In our torque limiter, three bolts on a 76.2 mm circle push a disc spring through this plate, with 3.2 kN each. Their cupped tips, 6.5 mm across, should bite in, and the plate must not turn on the hub, because that is what locks the setting.

Take the face on the spring as the datum. The spring's bore is 70 mm, closing to 69.3 mm under load, and the plate has to centre it. Below the datum there is 3.9 mm to the next part at full load. On the other side a round nut, 88.9 mm across, may rest on the plate. It has a spigot 63.5 mm in diameter and 2.5 mm long that needs somewhere to go.

The hub has a 63.5 mm seat with three slots 10 mm wide at 120 degrees, floors 28.5, 28.5 and 26 mm from the axis. Beyond it is a 57.15 mm thread, through which only the deepest slot continues. The plate slides over both. 5,000 a year.

Keying it over the thread decides the bore. It is 63.8 mm, with three lugs 9.85 mm wide. Two end 28.7 mm from the axis and ride just over the thread's crests, which centres the plate there. The third reaches in to 26.2 mm and stays in the deep slot, so the plate turns by only about 0.3 degrees at any height.

A 68.4 mm lip centres the spring without gripping it when its bore closes. It is 2.5 mm deep and stops 1.4 mm short of the part below. The spring bears on a 76 mm step, and the 88.9 mm rim above it is 7.3 mm thick. The bolts push only about 3 mm outside the spring's edge, so the ring is hardly twisted. A recess 65 mm across and 3 mm deep takes the nut's spigot.

All of it is round except the lugs, so I turn it from hollow C45 bar and broach them. The steel is left unhardened so that the tips can bite.

CAD program (FreeCAD, mm):

```python
"""Pilot plate. z = 0 is the face that bears on the spring."""

import FreeCAD as App
import Part
from FreeCAD import Vector

EDGE = 0.3                # broken edges
CHAMFER = 0.8
ROOT_R = 0.4              # turned inside corners
SLOTS = 3
SLOT_ANGLE = 180          # of the deepest slot, from +x
SLOT_FLOOR = 28.5         # from the axis: level with the crests
LOCK_FLOOR = 26
LUG_W = 9.85
LUG_CLEAR = 0.2           # over the floors
SLIDE_D = 63.8            # bore, slides over the hub's seat
NUT_D = 88.9
RECESS_D = 65             # in the pilot plate, clears the spigot
RECESS_H = 3
PILOT_T = 7.3
STEP_D = 76               # bears on the spring's inner edge
STEP_H = 2.3
LIP_D = 68.4              # centres the spring, whose bore closes by 0.7 at full stroke
LIP_H = 2.5


def rim(part, d, *heights):
    """The circular edges of that diameter at those heights."""
    return [e for e in part.Edges
            if isinstance(e.Curve, Part.Circle) and abs(2 * e.Curve.Radius - d) < 1e-3
            and any(abs(e.Curve.Center.z - z) < 1e-3 for z in heights)]


def lugged_bore(h):
    """The plate's bore, less its lugs, as a solid from -h to h."""
    bore = Part.makeCylinder(SLIDE_D / 2, 2 * h, Vector(0, 0, -h))
    for floor, count in ((SLOT_FLOOR, SLOTS), (LOCK_FLOOR, 1)):
        lug = Part.makeBox(SLIDE_D / 2, LUG_W, 2 * h, Vector(floor + LUG_CLEAR, -LUG_W / 2, -h))
        for i in range(count):
            bore = bore.cut(lug.rotated(Vector(0, 0, 0), Vector(0, 0, 1), i * 360 / count))
    return bore.rotated(Vector(0, 0, 0), Vector(0, 0, 1), SLOT_ANGLE)


top = STEP_H + PILOT_T
section = [
    (0, -LIP_H),
    (LIP_D / 2, -LIP_H),
    (LIP_D / 2, 0),
    (STEP_D / 2, 0),
    (STEP_D / 2, STEP_H),
    (NUT_D / 2, STEP_H),
    (NUT_D / 2, top),
    (RECESS_D / 2, top),
    (RECESS_D / 2, top - RECESS_H),
    (0, top - RECESS_H),
    (0, -LIP_H),
]
profile = Part.Face(Part.makePolygon([Vector(r, 0, z) for r, z in section]))
pilot = profile.revolve(Vector(0, 0, 0), Vector(0, 0, 1), 360)
pilot = pilot.makeChamfer(CHAMFER, rim(pilot, NUT_D, STEP_H, top))
pilot = pilot.makeChamfer(EDGE, rim(pilot, RECESS_D, top) + rim(pilot, LIP_D, -LIP_H))
pilot = pilot.makeFillet(ROOT_R, rim(pilot, LIP_D, 0) + rim(pilot, STEP_D, STEP_H)
                         + rim(pilot, RECESS_D, top - RECESS_H))
pilot = pilot.cut(lugged_bore(top)).removeSplitter()

result = pilot
Part.show(result)
```
